The bottom of a drone's electronics box carries four legs, a payload and a cooling fan; 100 are needed a year. With the origin at the box's centre, it closes an octagonal shell at z = -23.5: 95 mm across, four sides 50 long with walls 2 thick, cut corners with walls 3 thick and an upright 2 mm rib outside each, out to 60 from the centre, and M2.5 threads at (±42.3, ±14), (±14, -42.3) and (±8.5, 42.3). Four 9 mm leg tubes, the thighs, lean 42° in the diagonal planes. Their axes start at the knees, (±71, ±71, -91), and the tubes end 85.4 further up, with a cross hole for M2 8.4 from that end; cables leave through their 7 mm bores. The fan, 25 × 25 × 7 with holes on a 20 mm square, sits in the middle below z = -23.5, and loose cable loops lie round it, under a circuit board at z = -20.5. A payload hangs on four M3 screws on a 60 mm circle, one in each of its feet, with air passing between them, and pulls 42 N; a hard landing pushes each leg's foot 40 N sideways at the ground, z = -169.

Four slanted sockets, bosses and an air inlet in one piece would need a mould with many slides. At 100 a year I print it in PA12 powder, rim up, so that the seam comes out flat.

The depth is 9 mm: a 2 mm floor and the 7 mm fan. Each leg socket is bored 9.2 and holds 16.4 mm of tube. Outside it is 12.8 across and flares to 18 at its root, and the corner behind it is solid, because the sideways landing load bends the socket there. A 7 mm bore runs on for the cables.

The payload's inserts sit in blind bosses, 9 across and 7.5 high; each carries 42/4 = 10.5 N. The inlet is 23 mm wide, inside a raised ring that also takes the fan's countersunk screws. Three 2 mm posts keep the cable loops off the fan. Four short lips find the shell's walls with 0.2 mm of play.

The part in FreeCAD (millimetres):

```python
"""Belly."""

import math
import FreeCAD as App
import Part
from FreeCAD import Vector

ARM_HEIGHT = 169
CORNERS = (225, 315, 45, 135)  # front left, front right, rear right, rear left
PLAY = 0.2  # in printed sockets
LEAD_IN = 0.4
CAP_HEAD = {2: 3.8, 2.5: 4.5, 3: 5.5}
SUNK_HEAD = {2: 4.5, 2.5: 5.6}
CLEAR = {1.7: 2, 2: 2.3, 2.2: 2.5, 2.5: 2.9, 3: 3.4}
INSERT_LENGTH = {2: 2.5, 2.5: 4, 3: 6}
TUBE, TUBE_WALL = 9, 1
TUBE_BORE = TUBE - 2 * TUBE_WALL
THIGH_LENGTH = 81
BOX_HALF, BOX_FLAT = 47.5, 25
BOX_CORNER_R = (BOX_HALF + BOX_FLAT) / math.sqrt(2)
WALL = 2
ROOM_HALF = BOX_HALF - WALL
SEAM_Z = -23.5
BELLY_Z = -32.5
RIB = 2
RIB_R = 60
BOSS_OUT, BOSS_SIDE, BOSS_D = 42.3, 14, 7
REAR_BOSS_SIDE = 8.5
BELLY_LIP, REAR_LIP = 16, 8
BELLY_SLOPE, BELLY_CLAMP = 9, 4
INLET_D, INLET_RING_D, INLET_RING = 23, 35.5, 1.3
HIP_PADS = ((25, BELLY_Z + 5), (43, SEAM_Z))  # from this radius outward the belly's corners are solid to this height
PAYLOAD_PCD, PAYLOAD_BOSS_D, PAYLOAD_BOSS = 60, 9, 7.5  # four M3
FAN = 25
FAN_PITCH = 20
FAN_POST_D, FAN_POST_H = 2, 9
TRACK, KNEE_HEIGHT = 142, 78
LEG_LEAN = 42
LEG_R = TRACK / math.sqrt(2)
FITTING_D, FITTING_BOSS_D, FITTING_BOSS, FITTING_BLEND = 12.8, 5.8, 7.1, (0.8, 2)
KNEE_STOP = 4.4
HIP_MOUTH, HIP_BOLT, HIP_FLARE = 69, 77, 78  # along the thigh from the knee
HIP_ROOT_D = 18
SIDES = (1, -1)
X, Y, Z = Vector(1, 0, 0), Vector(0, 1, 0), Vector(0, 0, 1)


def pos(x, y, z):
    return App.Placement(Vector(x, y, z), App.Rotation())


def rot(axis, angle):
    return App.Placement(Vector(), App.Rotation(axis, angle))


def spot(point, way):
    """A place whose z axis points along way: out of the work, toward a screw's head."""
    return App.Placement(Vector(*point), App.Rotation(Z, Vector(*way)))


def placed(shape, places):
    """A copy of the shape at each place."""
    return [shape.transformed(place.toMatrix()) for place in places]


def grid(x, y, z=0):
    """The four corners of a rectangle x by y."""
    return [pos(i * x / 2, j * y / 2, z) for i in SIDES for j in SIDES]


def flipped(places):
    return [place * rot(X, 180) for place in places]


def polar(r, angle):
    return r * math.cos(math.radians(angle)), r * math.sin(math.radians(angle))


def octagon(half, flat, z, shorter=0):
    y, f = half - shorter, flat - shorter
    points = [(half, f), (flat, y), (-flat, y), (-half, f), (-half, -f), (-flat, -y), (flat, -y), (half, -f), (half, f)]
    return Part.makePolygon([Vector(px, py, z) for px, py in points])


def cylinder_down(d, depth):
    return Part.makeCylinder(d / 2, depth, Vector(0, 0, -depth))


def holes(shape, places, d, depth, lead_in=0):
    shape = shape.cut(placed(cylinder_down(d, depth), places))
    if lead_in:
        cone = Part.makeCone(d / 2, d / 2 + lead_in, lead_in, Vector(0, 0, -lead_in))
        shape = shape.cut(placed(cone, places))
    return shape


def sunk_holes(shape, places, thread, depth):
    return holes(shape, places, CLEAR[thread], depth, (SUNK_HEAD[thread] - CLEAR[thread]) / 2)


def insert_holes(shape, places, thread, deeper=2):
    return holes(shape, places, thread + 1, INSERT_LENGTH[thread] + deeper)


def cross_bosses(bolts):
    """Round-edged, and blended into the fitting on both sides."""
    r, (wider, deep), far = FITTING_BOSS_D / 2, FITTING_BLEND, -2 * FITTING_BOSS
    section = turned([(0, 0), (r, 0, LEAD_IN), (r + wider, -deep), (r + wider, far + deep), (r, far, LEAD_IN), (0, far)])
    return placed(section.revolve(Vector(), Z, 360), bolts)


def far_side(bolt):
    return bolt * pos(0, 0, -2 * FITTING_BOSS) * rot(X, 180)


def cross_holes(shape, bolts):
    shape = sunk_holes(shape, bolts, 2, 2 * FITTING_BOSS)
    return insert_holes(shape, [far_side(bolt) for bolt in bolts], 2, 1)


def turned(outline):
    """A half section through points (radius, height) or (radius, height, corner radius)."""
    points = [Vector(p[0], 0, p[1]) for p in outline]
    count = len(points)
    corners = []  # where the outline enters and leaves each corner, and the arc between
    for i, p in enumerate(outline):
        corner = points[i]
        if len(p) == 2:
            corners.append((corner, corner, None))
            continue
        r = p[2]
        back = (points[i - 1] - corner).normalize()
        ahead = (points[(i + 1) % count] - corner).normalize()
        half = back.getAngle(ahead) / 2
        start = corner + back * (r / math.tan(half))
        end = corner + ahead * (r / math.tan(half))
        middle = corner + (back + ahead).normalize() * (r / math.sin(half) - r)
        corners.append((start, end, Part.Arc(start, middle, end).toShape()))
    edges = []
    for i, (start, end, arc) in enumerate(corners):
        if arc:
            edges.append(arc)
        edges.append(Part.LineSegment(end, corners[(i + 1) % count][0]).toShape())
    return Part.Face(Part.Wire(edges))


ARMS = [rot(Z, a) for a in CORNERS]
SIDE_BOSSES, FRONT_BOSSES, REAR_BOSSES = ([rot(Z, a) * pos(BOSS_OUT, j * side, SEAM_Z) for a in walls for j in SIDES]
                                          for walls, side in (((0, 180), BOSS_SIDE), ((270,), BOSS_SIDE), ((90,), REAR_BOSS_SIDE)))
BELLY_BOSSES = SIDE_BOSSES + FRONT_BOSSES + REAR_BOSSES
PAYLOAD_HOLES = flipped(pos(*polar(PAYLOAD_PCD / 2, a), BELLY_Z) for a in (0, 90, 180, 270))
FAN_SCREWS = flipped(grid(FAN_PITCH, FAN_PITCH, BELLY_Z - INLET_RING))


def thigh_axis(corner):
    """At the knee, with z up the thigh and x to its outer side."""
    return rot(Z, corner) * rot(Y, -LEG_LEAN)


def thigh_bolt(corner, along):
    """A bolt across the thigh, with its head toward the front."""
    side = 1 if polar(1, corner)[0] < 0 else -1
    return thigh_axis(corner) * spot((0, side * FITTING_BOSS, along), (0, side, 0))


def knee_at(corner):
    return pos(*polar(LEG_R, corner), KNEE_HEIGHT - ARM_HEIGHT)


HIP_BOLTS = [knee_at(a) * thigh_bolt(a, HIP_BOLT) for a in CORNERS]

hip_end = KNEE_STOP + THIGH_LENGTH
hips = [knee_at(a) * thigh_axis(a) for a in CORNERS]
depth = SEAM_Z - BELLY_Z

# the room's section from front to rear, run from side to side
low, high = ROOM_HALF - (BELLY_SLOPE - 1), ROOM_HALF - 2
section = [(-low, BELLY_Z + WALL), (low, BELLY_Z + WALL), (high, SEAM_Z - 1), (high, SEAM_Z),
           (-high, SEAM_Z), (-high, SEAM_Z - 1), (-low, BELLY_Z + WALL)]
room = Part.Face(Part.makePolygon([Vector(-ROOM_HALF, y, z) for y, z in section])).extrude(Vector(2 * ROOM_HALF, 0, 0))
room = room.cut(placed(cylinder_down(BOSS_D + 0.6, depth), BELLY_BOSSES))
# pads that carry each hip to its two screws, and bosses for the payload
for r, top in HIP_PADS:
    pad = Part.makeBox(BOX_HALF, 2 * BOX_HALF, depth, Vector(r, -BOX_HALF, top - depth))
    room = room.cut(placed(pad, ARMS))
room = room.cut(placed(cylinder_down(PAYLOAD_BOSS_D, PAYLOAD_BOSS), PAYLOAD_HOLES)).removeSplitter()

socket = turned([(0, HIP_MOUTH), (FITTING_D / 2, HIP_MOUTH, LEAD_IN), (FITTING_D / 2, HIP_FLARE),
                 (HIP_ROOT_D / 2, hip_end + WALL), (0, hip_end + WALL)]).revolve(Vector(), Z, 360)

belly = Part.makeLoft([octagon(BOX_HALF, BOX_FLAT, BELLY_Z, BELLY_SLOPE), octagon(BOX_HALF, BOX_FLAT, SEAM_Z)], True, True)
bevel = Part.makeBox(2.5, 2 * BOX_HALF, 2.5, Vector(-1.25, -BOX_HALF, -1.25))
belly = belly.cut(placed(bevel, [pos(i * BOX_HALF, 0, BELLY_Z) * rot(Y, 45) for i in SIDES]))
belly = belly.cut(room)
ring = Part.makeCone(INLET_RING_D / 2 - INLET_RING, INLET_RING_D / 2, INLET_RING, Vector(0, 0, BELLY_Z - INLET_RING))
belly = belly.fuse(ring).removeSplitter()
# leg sockets, each under a rib of the shell
belly = belly.fuse(placed(socket, hips)).removeSplitter()
rib = Part.makeBox(RIB_R - BOX_CORNER_R + 1, RIB, 10, Vector(BOX_CORNER_R - 1, -RIB / 2, SEAM_Z - 10))
belly = belly.fuse(placed(rib, ARMS)).removeSplitter()
belly = belly.fuse(cross_bosses(HIP_BOLTS)).removeSplitter()
belly = belly.cut(Part.makeBox(200, 200, 50, Vector(-100, -100, SEAM_Z))).removeSplitter()
# lips that find the shell
lip_x = ROOM_HALF - PLAY - 0.7
lips = []
for a, length in ((90, REAR_LIP), (270, BELLY_LIP), (0, BELLY_LIP), (180, BELLY_LIP)):
    lip = Part.makeBox(1.4, length, 1.8, Vector(lip_x - 0.7, -length / 2, SEAM_Z))
    lips += placed(lip, [rot(Z, a)])
root = Part.makeBox(2.2, BELLY_LIP, depth - WALL, Vector(lip_x - 1.1, -BELLY_LIP / 2, BELLY_Z + WALL))
belly = belly.fuse(placed(root, [rot(Z, 0), rot(Z, 180)])).removeSplitter()
belly = belly.fuse(lips).removeSplitter()
# posts that keep the leads' loops off the fan
post = Part.makeCylinder(FAN_POST_D / 2, FAN_POST_H)
posts = [pos(*polar((FAN + FAN_POST_D) / 2 + PLAY, a), BELLY_Z + WALL) for a in (0, 90, 180)]
belly = belly.fuse(placed(post, posts)).removeSplitter()

belly = holes(belly, flipped(hip * pos(0, 0, HIP_MOUTH) for hip in hips), TUBE + PLAY, hip_end - HIP_MOUTH, LEAD_IN)
belly = holes(belly, flipped(hip * pos(0, 0, hip_end) for hip in hips), TUBE_BORE, 8)
belly = cross_holes(belly, HIP_BOLTS)
belly = holes(belly, [pos(0, 0, SEAM_Z)], INLET_D, 12)
belly = sunk_holes(belly, FAN_SCREWS, 2, INLET_RING + WALL)
belly = insert_holes(belly, PAYLOAD_HOLES, 3, 0.5)
belly = holes(belly, BELLY_BOSSES, CLEAR[2.5], BELLY_CLAMP)
belly = holes(belly, [p * pos(0, 0, -BELLY_CLAMP) for p in BELLY_BOSSES], CAP_HEAD[2.5] + 0.5, 6)

result = belly.removeSplitter()
Part.show(result)
```
